The magnets of an eight-pole servo rotor sit on four cores in a row. To smooth the torque, the cores must stand at −5.625°, −1.875°, +1.875° and +5.625° to the shaft's key. We'd like one part for all four places: 48,000 a year from a single tool.

From the shaft axis: the seat is 28.04 mm across, ±0.0045, and a straight 4 mm wide key runs nearly its whole length, with its top at radius 15.5 mm. Each core takes 25.4 mm of length. It carries eight glued arc magnets with an inner radius of 21.55 mm, 38° wide and 25.2 mm long, which have to be placed evenly by hand.

The core conducts the magnets' flux and passes on a quarter of the 27.1 Nm peak torque. It is fitted hot, at 200 °C, and must stay tight.

Two keyways do the work of four. They lie 5.625° and 1.875° off the middle of a pole. With the core turned end for end, the same two give the opposite angles. A dimple beside the first keyway tells the fitter which is which.

The shape is the same along its length, so it is pressed and sintered from steel powder, keyways and ribs included. Only the bore is sized afterwards, to 28.02 JS6. That leaves 0.009 to 0.031 mm of interference, kept small because sintered steel stretches little. For the same reason the keyways have 0.7 mm corner radii, where the hoop tension gathers.

The hub is 43 mm across, which leaves 0.05 mm for glue under the magnets. Eight ribs, 2.3 mm wide and 1 mm high, fill most of the 2.6 mm gap between neighbours and space the magnets without a jig. At the keyways 5.6 mm of steel remains.

The part in CadQuery (millimetres):

```python
"""Rotor core. Its two keyways, with the core one way round or the other, give the four steps of the skew; a dimple marks the first."""

import math
import cadquery as cq

LEAD_IN = 0.5
CORE_SEAT_D = 28
BALANCE_GRIP, CORE_GRIP = 0.04, 0.02  # shrink fits on one ground seat: 0.04 for the aluminium balance rings at both ends of the row, 0.02 for the sintered cores
POLES = 8
PACK_L = 25.4
SKEW = 3.75
CORE_D = 43
RIB_W = 2.3
RIB_H = 1
ROTOR_KEY_W = 4
CORE_KEYWAY_W = 4.05
CORE_KEYWAY_TO = 15.9
CORE_KEYWAY_R, CORE_BORE = 0.7, CORE_SEAT_D + BALANCE_GRIP - CORE_GRIP
CORE_KEYWAYS, INDEX_D, INDEX_R = (90 + 1.5 * SKEW, 180 + 0.5 * SKEW), 2.5, 18.7


def polar(radius, angle):
    return radius * math.cos(math.radians(angle)), radius * math.sin(math.radians(angle))


def core_keyway(angle):
    return (
        cq.Workplane("XY")
        .center(CORE_KEYWAY_TO - ROTOR_KEY_W / 2, 0)
        .rect(ROTOR_KEY_W, CORE_KEYWAY_W)
        .extrude(PACK_L)
        .edges("|Z")
        .fillet(CORE_KEYWAY_R)
        .rotate((0, 0, 0), (0, 0, 1), angle)
    )


def core_body():
    """A round hub with a rib between each two magnets."""
    ribs = (
        cq.Workplane("XY")
        .polarArray(CORE_D / 2, 180 / POLES, 360, POLES)
        .rect(2 * RIB_H, RIB_W)
        .extrude(PACK_L)
        .edges("|Z")
        .fillet(0.4)
    )
    return (
        cq.Workplane("XY")
        .circle(CORE_D / 2)
        .circle(CORE_BORE / 2)
        .extrude(PACK_L)
        .edges(cq.selectors.RadiusNthSelector(0))
        .chamfer(LEAD_IN)
        .union(ribs)
    )


core = core_body()
for angle in CORE_KEYWAYS:
    core = core.cut(core_keyway(angle))

dimple = cq.Solid.makeCone(
    INDEX_D / 2 - 0.3,
    INDEX_D / 2,
    0.3,
    pnt=cq.Vector(*polar(INDEX_R, CORE_KEYWAYS[0]), PACK_L - 0.3),
)
core = core.cut(cq.Workplane(obj=dimple))

result = core
```
